One corner of a lifted frame hangs from two side-by-side belts, and this part passes the frame's weight to them. The belts end in a block 150 mm wide along the frame tube. A 20 mm shoulder screw hangs from the block on the belts' line and carries a cup and a 40 mm spring that presses up under this part. The block must slide, and tip a few degrees so that both belts pull. The tube is 70 mm wide, with its near side 25 mm from the belts' line. Two M18 × 1 switches, 58 mm either side of the screw, must sense the block sinking. The corner carries 880 N, or twice that if two corners take all. Eighty are needed a year.

The spring pushes up 25 mm outside the tube, so a flat plate welded under the tube is pressed against the tube's near edge, and its inboard weld has to hold the tilt. I laser-cut it from 10 mm S235. With the double load of 1.76 kN the moment at the tube's side is 44 N·m; the plate is 156 mm wide there, and sees 17 MPa.

The central hole is 22 mm for a 20 mm screw. That 2 mm of play over 10 mm of thickness lets the block tip and even out its belts.

The width comes from the switches: M18 × 1 threads at ±58 mm, with 11 mm of plate beyond each. They sit under the block's two ends, so a tilt shows as well as a drop. Inboard the plate narrows to 90 mm and lies 58 mm under the tube, which gives long welds.

The model, in CadQuery:

```python
"""Levelling lug. Its wide hole lets the clamp rock, so that twin belts share their load."""

import cadquery as cq

SIDES = (-1, 1)
SENSOR_D = 18
BELT_X = 430
TUBE = 70
INNER_X = 370
LUG_T = 10
ANCHOR_BOLT = 20
SLACK_Y = 58

side = [(INNER_X - TUBE / 2 + 12 - BELT_X, 45), (-25, SLACK_Y + 20), (28, SLACK_Y + 20)]
part = (
    cq.Workplane("XY")
    .polyline(side + [(x, -y) for x, y in side[::-1]])
    .close()
    .extrude(LUG_T)
    .edges("|Z and (not >X)")
    .fillet(6)
    .edges("|Z and >X")
    .fillet(10)
)
part = part.faces(">Z").workplane(origin=(0, 0, 0)).hole(ANCHOR_BOLT + 2)
part = (
    part.faces(">Z")
    .workplane(origin=(0, 0, 0))
    .pushPoints([(0, s * SLACK_Y) for s in SIDES])
    .hole(SENSOR_D)
)

result = part
```
